This upright plate joins a bridge beam's side face to a spring pack that carries the beam's end. Measure inward from the plate's outer edge and up from the beam's mid-height. The beam has M5 threads at 12 and 28 mm, heights 0 and ±67.5 mm, and 6 mm dowels at 22 mm, heights ±40 mm. The pack is 16 x 78 x 3.42 mm, centred 20 mm up, with its seat 6 mm in. Its lower 34 mm is held here by M5 screws at -11 and +7 mm; its upper end, with a 3.42 mm bar clamped behind it, must move 0.3 mm. Beyond that a 24 mm wide carriage nose, from 25 mm up, stops the outer edge. An absorber strikes the inner edge with 4 kN, 34.5 mm up, which the beam takes. M4 bumpers mount there at -58 and +60 mm, and a flag on the outer face takes M3 at 17 and 28 mm, 24 mm up. A cable tie saddle takes one M3 in the top edge, at 18 mm, midway across the thickness. Needed: 100 a year.

The crash load sets the form: a solid 6061 bar, 34 x 24 x 148 mm, that passes the blow to the beam through its screws and dowels. A pocket in the outer edge holds the springs, but leaves a 3 mm lip on each side and full width above 61 mm. About 520 mm² can meet the nose, so even the whole 4 kN would give under 8 MPa there.

The pocket is 6 mm deep at the clamped lower end. From 15 mm height upward it is 10.4 mm deep, which leaves 1 mm behind the clamped bar for its 0.3 mm of movement.

One dowel hole is round and the other a slot, so small pitch errors don't stop assembly. Seat, hole and slot are milled in one set-up, since together they place the spring on the beam. Every plate has the bumper, flag and saddle threads, so it fits either place.

CAD program (build123d, mm):

```python
"""Mirrored end plate."""

from build123d import *

METRIC = {3: (0.5, 3.4, 6.5, 5.5, 2.5), 4: (0.7, 4.5, 8, 7, 3), 5: (0.8, 5.5, 9.5, 8.5, 4), 6: (1, 6.6, 11, 10, 5), 8: (1.25, 9, 15, 13, 6), 10: (1.5, 11, 18, 16, 8)}
DOWEL_HOLE = 9
DOWEL_DRILL = 5.8
DOWEL_FREE = 6.03
DOWEL_SLOT = (8, 6.05)  # takes the second pin of a pair whatever their pitch
LEAD_IN = 0.4
BEAM_H = 148
END_W = 34
END_T = 24
END_TOP = 74
END_SINK = 5.5
END_SCREWS = [(x, z) for x in (-28, -12) for z in (-67.5, 0, 67.5)]
END_DOWELS, END_BUMPERS, END_TIE = [(-22, -40), (-22, 40)], [(0, -58), (0, 60)], (-18, 0)
LEAF_X, LEAF_Z, LEAF_W, LEAF_FREE = -6, 20, 16, 10  # seat from the plate's edge, middle height, width, free length
LEAF_BAR_L, LEAF_BAR_T, LEAF_SCREW = 34, 3.42, 9
LEAF_M = 5
LEAF_TAP = 8.5
LEAF_GRIP = (LEAF_FREE + LEAF_BAR_L) / 2
LEAF_L = LEAF_FREE + 2 * LEAF_BAR_L
X_SWITCH_Z = 24
X_FLAG_SCREWS = (-28, -17)
CUT = Mode.SUBTRACT
DOWN = (Align.CENTER, Align.CENTER, Align.MAX)
WAYS = {"+x": (1, 0, 0), "-x": (-1, 0, 0), "+y": (0, 1, 0), "-y": (0, -1, 0), "+z": (0, 0, 1), "-z": (0, 0, -1)}


def about(size, middle=0):
    return middle - size / 2, middle + size / 2


def on(side, level, points):
    """Places on the face that looks toward side, z pointing out of it. A point gives the other two coordinates."""
    k = "xyz".index(side[1])
    return [Plane((*p[:k], level, *p[k:]), WAYS["+y" if k == 0 else "+x"], WAYS[side]).location for p in points]


def block(x, y, z, mode=Mode.ADD, r=0, along="z"):
    """A rectangle extruded between two limits on each axis; r rounds the corners that run along that axis."""
    plane, u, v, w = {"x": (Plane.YZ, y, z, x), "y": (Plane.ZX, z, x, y), "z": (Plane.XY, x, y, z)}[along]
    with BuildSketch(plane.offset(min(w))) as outline:
        with Locations((sum(u) / 2, sum(v) / 2)):
            Rectangle(abs(u[1] - u[0]), abs(v[1] - v[0]))
        if r:
            fillet(outline.vertices(), r)
    extrude(outline.sketch, abs(w[1] - w[0]), plane.z_dir, mode=mode)


def half_section(corners):
    """A sketch of (radius, z) corners, to be revolved."""
    with BuildSketch(Plane.XZ) as section:
        with BuildLine():
            Polyline(*corners, close=True)
        make_face()
    return section.sketch


def bored(places, d, depth):
    with Locations(*places):
        Cylinder(d / 2, depth, align=DOWN, mode=CUT)


def sunk(places, corners):
    with BuildPart(mode=Mode.PRIVATE) as cutter:
        revolve(half_section([(0, 0), *corners]), Axis.Z)
    with Locations(*places):
        add(cutter.part, mode=CUT)


def blind(places, d, depth, drill, drilled):
    sunk(places, [(d / 2, 0), (d / 2, -depth), (drill / 2, -depth), (drill / 2, -drilled), (0, -drilled - 0.3 * drill)])


def tapped(places, m, depth, drilled=None):
    """Blind threads, with the tap drill's run-out and point."""
    blind(places, m, depth, m - METRIC[m][0], drilled or depth + 2 * METRIC[m][0])


def lead_in(places, d):
    sunk(places, [(d / 2 + LEAD_IN, 0), (d / 2 - 0.1, -LEAD_IN - 0.1), (0, -LEAD_IN - 0.1)])


def make_end_plate():
    with BuildPart() as plate:
        block((-END_W, 0), about(END_T), (-BEAM_H / 2, END_TOP))
        fillet(plate.edges().filter_by(Axis.Y).group_by(Axis.X)[0], 4)
        block((LEAF_X, 0), about(LEAF_W + 2), about(LEAF_L + 4, LEAF_Z), CUT, 3.5, "x")  # the leaf's seat
        block((LEAF_X - LEAF_BAR_T - 1, 0), about(LEAF_W + 2), (LEAF_Z - LEAF_FREE / 2, LEAF_Z + LEAF_L / 2 + 2), CUT, 3.5, "x")  # room for it to bend
        tapped(on("+x", LEAF_X, [(0, LEAF_Z - LEAF_GRIP + s * LEAF_SCREW) for s in (-1, 1)]), LEAF_M, LEAF_TAP)
        sunk(on("-y", -END_T / 2, END_SCREWS), [(4.6, 0), (4.6, -END_SINK), (2.75, -END_SINK), (2.75, -END_T), (0, -END_T)])
        socket, slot = on("+y", END_T / 2, END_DOWELS)
        bored([socket], DOWEL_FREE, END_T)
        lead_in([socket], DOWEL_FREE)
        bored([slot], DOWEL_DRILL, END_T)
        with BuildSketch(Plane(slot)):
            SlotOverall(*DOWEL_SLOT, rotation=90)
        extrude(amount=-DOWEL_HOLE, mode=CUT)
        tapped(on("-x", -END_W, END_BUMPERS), 4, 8)
        tapped(on("+z", END_TOP, [END_TIE]) + on("-y", -END_T / 2, [(x, X_SWITCH_Z) for x in X_FLAG_SCREWS]), 3, 6)
    return plate.part


with BuildPart() as plate:
    mirror(make_end_plate(), about=Plane.XZ)

result = plate.part
```
